Please design the moving surface at the rear of a right wing. Datum: the wing root's leading edge, x outward from the aircraft's centre, y aft.

The hinge line runs on the upper skin from x = 364, y = 146 to x = 682, y = 128. Your surface continues the wing's section to its trailing edge, at y = 191 (x = 360), 171 (x = 620) and 165 (x = 680). At the same three places the wing's leading edge lies at y = 8, 15 and 33, and its section has the NACA four-digit thickness form, 23, 19 and 16 mm thick, with a camber of 26% of the thickness. To that form a wedge is added, which grows evenly from nothing at the leading edge to 3 mm at the trailing edge. The wing's opening is 1.5 mm longer than this span at each end, and its rear face leans forward 14° from top to bottom. Travel is ±20°, with 5° to spare.

A film hinge, 310 × 12 mm, is glued across the gap on top. A control horn sits at x = 523 on the underside; its base is 15 × 16 mm and starts 5 mm behind the hinge, with a key 10 mm long, 1.6 thick and 3 high. A carbon strip, 270 × 3 × 1 mm, stiffens the underside 23 mm behind the hinge. Air load is up to 7 N. Yearly need: 3,000.

Seven newtons over 318 mm of span is a light load, so the surface is solid bead-moulded foam with the wing's own section. The trailing edge is 3 mm thick, the least that the mould fills.

The hinge lies on top, so the lower front edge swings forward when the surface goes down. Its front face starts 0.75 mm behind the hinge line and leans aft by 14°. With the wing's own 14° that opens 28°, more than the 25° needed.

A rebate in the upper skin, 0.5 mm deep at its ends and up to 0.8 mm between them, lets the hinge film lie below the surface. Underneath, a flat pocket takes the horn's base, and a slot 10.3 mm long takes its key. The rod's force is about 4 N (7 N, some 14 mm behind the hinge, against a lever of 23 mm). On the key's end, 1.6 × 3 mm, that would be 0.9 MPa, more than bead foam bears, so the force rests on the glue, to which the key's sides add 60 mm². The carbon strip stands on edge in a groove 1.1 mm wide and 3 mm deep, where it stiffens the surface most against bending up and down.

CAD program (build123d, mm):

```python
"""Right aileron, made as the left one and mirrored. The origin is the wing root's leading edge, but x runs toward the left wing tip, so this piece lies at x = -364 to -682."""

import math
from functools import cache
from typing import NamedTuple
from build123d import *

SIDES = (1, -1)  # left, right
FAR = 1200
EDGE = 3  # trailing edges, the least that the foam mould fills
SEAM = 0.3
CAMBER = 0.26  # as a share of the thickness
ROOT = (0, 200, 25)
JOINT_X = 70
WING_RIB = 14
WING_ROWS = [(JOINT_X + WING_RIB, *ROOT), (360, 8, 191, 23), (620, 15, 171, 19)]
WING_TIP = [WING_ROWS[-1], (650, 20, 168, 18), (680, 33, 165, 16), (705, 55, 162, 13), (725, 84, 159, 10), (740, 118, 157, 6), (750, 147, 156, 3)]


class Control(NamedTuple):
    rows: tuple
    camber: float
    inner: tuple  # ends of the hinge line
    outer: tuple
    span: tuple  # ends of the moving surface
    horn_x: float
    servo_z: float
    rod: float  # from the servo's arm to the ball
    tape: float


AILERON = Control(tuple(WING_ROWS + WING_TIP[1:]), CAMBER, (364, 146), (682, 128), (364, 682), 523, 1.5, 47, 310)
BEVEL = 14
HINGE_GAP = 0.75
END_GAP = 1.5
TAPE_W = 12
TAPE_SINK = 0.5
AILERON_STRIP, AILERON_STRIP_SECTION, AILERON_STRIP_Y = 270, (1, 3), 23
HORN_T = 1.6
HORN_BASE = (15, 16, 1.2)
HORN_SETBACK = 5
HORN_SPIKE = (10, 3)


def tan(degrees):
    return math.tan(math.radians(degrees))


def block(x0, x1, y0, y1, z0, z1):
    return Solid.make_box(x1 - x0, y1 - y0, z1 - z0, Plane((x0, y0, z0)))


def row_at(rows, at):
    """The row at this value of the first column, on curves that pass through the given rows and never overshoot them."""
    steps = [b[0] - a[0] for a, b in zip(rows, rows[1:])]
    rates = [[(v - u) / h for u, v in zip(a, b)] for a, b, h in zip(rows, rows[1:], steps)]
    slopes = [rates[0], *([2 * p * q / (p + q) if p * q > 0 else 0 for p, q in zip(a, b)] for a, b in zip(rates, rates[1:])), rates[-1]]
    k = max([0] + [i for i in range(len(steps)) if rows[i][0] <= at])
    h = steps[k]
    t = (at - rows[k][0]) / h
    return [(1 + 2 * t) * (1 - t) ** 2 * a + t * (1 - t) ** 2 * h * p + t * t * (3 - 2 * t) * b + t * t * (t - 1) * h * q for a, b, p, q in zip(rows[k], rows[k + 1], slopes[k], slopes[k + 1])]


def even(rows, count, start=None, end=None):
    start, end = start or rows[0][0], end or rows[-1][0]
    return [row_at(rows, start + (end - start) * i / (count - 1)) for i in range(count)]


def curve(points, tangents=None):
    return Edge.make_spline([Vector(p) for p in points], tangents and [Vector(t) for t in tangents], parameters=list(range(len(points))), scale=False)


def foil_z(share, thick, camber, side, edge=EDGE):
    """Height of the upper (1) or lower (-1) skin at a share of the chord: NACA four-digit thickness on a mean line."""
    half = 5 * thick * (0.2969 * share ** 0.5 - 0.126 * share - 0.3516 * share ** 2 + 0.2843 * share ** 3 - 0.1036 * share ** 4)
    return camber * thick * 5.7 * share * (1 - share) * (1 - 0.7 * share) + side * (half + edge / 2 * share)


def foil(x, lead, trail, thick, camber=0.0, inset=0.0, end=1.0, edge=EDGE, slope=0.0):
    """An aerofoil across x, drawn in by inset, and cut off at a share of the chord. slope shears it about y = 0."""
    edges, ends = [], []
    for side in SIDES:
        points = []
        for k in range(9):
            share = (k / 8) ** 2 * end
            y = lead + (trail - lead) * share + inset * (1 - k / 4)
            points.append(Vector(x, y, foil_z(share, thick, camber, side, edge) - side * inset * min(k / 2, 1) - slope * y))
        edges.append(curve(points, [(0, 0, side * (thick * 0.186 - inset / 2)), (points[-1] - points[-2]) * 1.07]))
        ends.append(points[-1])
    return Wire([*edges, Edge.make_line(*ends)])


def tip_loft(tip, camber, inset=0.0, end=None):
    return Solid.make_loft([foil(*row, camber, inset) for row in even(tip, 13, end=end)])


def panel(rows, tip, camber):
    """A straight-tapered panel and its rounded tip."""
    return Solid.make_loft([foil(*row, camber) for row in rows], ruled=True).fuse(tip_loft(tip, camber))


def groove(start, end, width, top, overrun=0):
    """A straight slot from below, up to the height top."""
    with BuildPart() as slot:
        with BuildSketch(Plane.XY.offset(top)):
            with Locations(Location((Vector(start) + Vector(end)) / 2, math.degrees(math.atan2(end[1] - start[1], end[0] - start[0])))):
                Rectangle(math.dist(start, end) + overrun, width)
        extrude(amount=-30)
    return slot.part


def skin_z(control, x, y, side):
    a, b = next(pair for pair in zip(control.rows, control.rows[1:]) if x <= pair[1][0])
    _, lead, trail, thick = (u + (v - u) * (x - a[0]) / (b[0] - a[0]) for u, v in zip(a, b))
    return foil_z((y - lead) / (trail - lead), thick, control.camber, side)


def hinge_line(control):
    return [Vector(*end, skin_z(control, *end, 1) - TAPE_SINK) for end in (control.inner, control.outer)]


def hinge(control):
    """On the hinge line at the horn: x along the line, y aft, and the linkage below."""
    a, b = hinge_line(control)
    along = (b - a).normalized()
    return Plane(a + (b - a) * ((control.horn_x - a.X) / (b.X - a.X)), along, Vector(0, 0, 1) - along * along.Z).location


def tape_seat(control):
    """The middle of the hinge line, tilted as the skin is there."""
    middle = sum(hinge_line(control), Vector()) / 2
    fall = math.degrees(math.atan2(skin_z(control, middle.X, middle.Y + 1, 1) - skin_z(control, middle.X, middle.Y - 1, 1), 2))
    return Location(middle) * Location((0, 0, 0), tuple(hinge(control).orientation)) * Location((0, 0, 0), (fall, 0, 0))


def horn_seat(control):
    """Height, from the hinge line, of the flat that the horn's base lies on."""
    heel = (hinge(control) * Location((0, HORN_SETBACK + HORN_BASE[0], 0))).position
    return skin_z(control, heel.X, heel.Y, -1) + SEAM - hinge(control).position.Z


def behind_hinge(control, moving):
    """The room of the moving surface, or the larger one that it leaves in the fixed panel."""
    way = 1 if moving else -1
    x0, x1 = control.span[0] - END_GAP * (not moving), control.span[1] + END_GAP * (not moving)
    with BuildPart() as room:
        with BuildSketch(Plane.YZ):
            Polygon((way * HINGE_GAP, 0), (way * (HINGE_GAP + 30 * tan(BEVEL)), -30), (200, -30), (200, 20), (way * HINGE_GAP, 20), align=None)
        extrude(amount=400, both=True)
    return room.part.moved(hinge(control)) & block(x0, x1, -FAR, FAR, -50, 50)


def tape_rebate(control):
    return block(-control.tape / 2 - SEAM, control.tape / 2 + SEAM, -TAPE_W / 2 - SEAM, TAPE_W / 2 + SEAM, 0, 5).moved(tape_seat(control))


def horn_pocket(control):
    length, width, _ = HORN_BASE
    with BuildPart() as pocket:
        with BuildSketch():
            with Locations((0, length / 2 - 3)):
                Rectangle(width + SEAM, length + 6 + SEAM)
        extrude(amount=-10)
        with BuildSketch():
            with Locations((0, length / 2)):
                Rectangle(HORN_T + 0.1, HORN_SPIKE[0] + SEAM)
        extrude(amount=HORN_SPIKE[1] + 0.1)
    return pocket.part.moved(hinge(control) * Location((0, HORN_SETBACK, horn_seat(control))))


def aileron_strip_seat():
    """Under the middle of the aileron's stiffener."""
    along = (Vector(AILERON.inner) + Vector(AILERON.outer)) / 2
    ends = [Vector(x, y + AILERON_STRIP_Y, skin_z(AILERON, x, y + AILERON_STRIP_Y, -1)) for x, y in (AILERON.inner, AILERON.outer)]
    way = (ends[1] - ends[0]).normalized()
    return Plane((along.X, along.Y + AILERON_STRIP_Y, skin_z(AILERON, along.X, along.Y + AILERON_STRIP_Y, -1)), way, Vector(0, 0, 1) - way * way.Z).location


def control_surface(skin, control, *slots):
    with BuildPart() as surface:
        add(skin)
        add(behind_hinge(control, True), mode=Mode.INTERSECT)
        add([tape_rebate(control), horn_pocket(control), *slots], mode=Mode.SUBTRACT)
    return surface.part


def aileron_strip_groove():
    thick, high = AILERON_STRIP_SECTION
    return groove((-AILERON_STRIP / 2, 0), (AILERON_STRIP / 2, 0), thick + 0.1, high, 2 * SEAM).moved(aileron_strip_seat())


@cache
def make_left_aileron():
    return control_surface(wing_panel(), AILERON, aileron_strip_groove())


@cache
def wing_panel():
    return panel(WING_ROWS, WING_TIP, CAMBER)


piece = make_left_aileron()

with BuildPart() as mirrored:
    add(piece)
    mirror(about=Plane.YZ, mode=Mode.REPLACE)

result = mirrored.part
```
